Needed: 60 a year of the fixed arm that holds the idle pivot of a small robot's hinge. All positions are from the pivot axis. An M3 screw with a flat head, 7 mm across and 1 mm thick, clamps a brass bush with a 7 mm flange to the arm's outer face, at about 250 N. A servo's floor lies only 0.4 mm from the arm's inner face and covers the screw's head. The arm stands on a 3 mm end plate whose inner face is 33 mm from the axis, from 19.5 mm above it to 32.5 mm below. That plate has a window 20 mm high, centred 6.5 mm below the axis, and its far face must stay clear. The pivot carries 8 N in any direction across its axis.

With 0.4 mm to the servo, a 1 mm screw head has to disappear into the arm. I use 3 mm acrylic with a counterbore 7.2 mm wide and 1 mm deep, which leaves 2 mm under the head. The clamp load spreads over about 31 mm², or 8 MPa.

The screw hole is 3.05 mm, close enough to centre the pivot on the screw. Hole and counterbore are machined after laser cutting, since a laser cuts only right through.

The outline runs from the full height of the end plate in two tangents to a 10 mm radius round the pivot, so the root is wide where the bending is greatest. A tab 19.85 mm high and 2.8 mm long keys into the window with 0.15 mm of play and stops 0.2 mm short of the plate's far face. Its corners are chamfered 0.5 mm to find the window, and the joint is cemented.

CAD program (CadQuery, mm):

```python
"""Inner arm."""

from math import acos, atan2, cos, hypot, sin
import cadquery as cq

SHEET, SIDE, MODULE = 3, 52, 72
RISE = 6.5  # the axis lies this far off the module's centre line
REACH = MODULE / 2 - SHEET
TOP, BOTTOM = SIDE / 2 - RISE, -SIDE / 2 - RISE
ARM_TIP = 10
WINDOW = 20
TAB = 2.8
TAB_PLAY = 0.15
LEAD_IN = 0.5
SCREW_FIT = 3.05
WAFER_D = 7
WAFER_H = 1
WAFER_SEAT = WAFER_D + 0.2


def arm_plate(way, tab):
    """Two tangents from the end plate's corners to the round tip; way: the side of the axis on which the end plate lies; tab: its tab's length."""
    corners = [(way * REACH, TOP), (way * REACH, BOTTOM)]
    angles = [atan2(y, x) + turn * way * acos(ARM_TIP / hypot(x, y)) for (x, y), turn in zip(corners, (1, -1))]
    upper, lower = [(ARM_TIP * cos(a), ARM_TIP * sin(a)) for a in angles]
    plate = (
        cq.Workplane("XY")
        .polyline([upper, *corners, lower])
        .threePointArc((-way * ARM_TIP, 0), upper)
        .close()
        .extrude(SHEET)
    )
    if tab:
        tongue = (
            cq.Workplane("XY")
            .moveTo(way * (REACH + tab / 2), -RISE)
            .rect(tab, WINDOW - TAB_PLAY)
            .extrude(SHEET)
        )
        plate = plate.union(tongue).edges("|Z").edges(">X" if way > 0 else "<X").chamfer(LEAD_IN)
    return plate


arm = (
    arm_plate(1, tab=TAB)
    .faces(">Z")
    .workplane(origin=(0, 0, SHEET))
    .cboreHole(SCREW_FIT, WAFER_SEAT, WAFER_H)  # the screw's head lies flush under the servo
)

result = arm
```
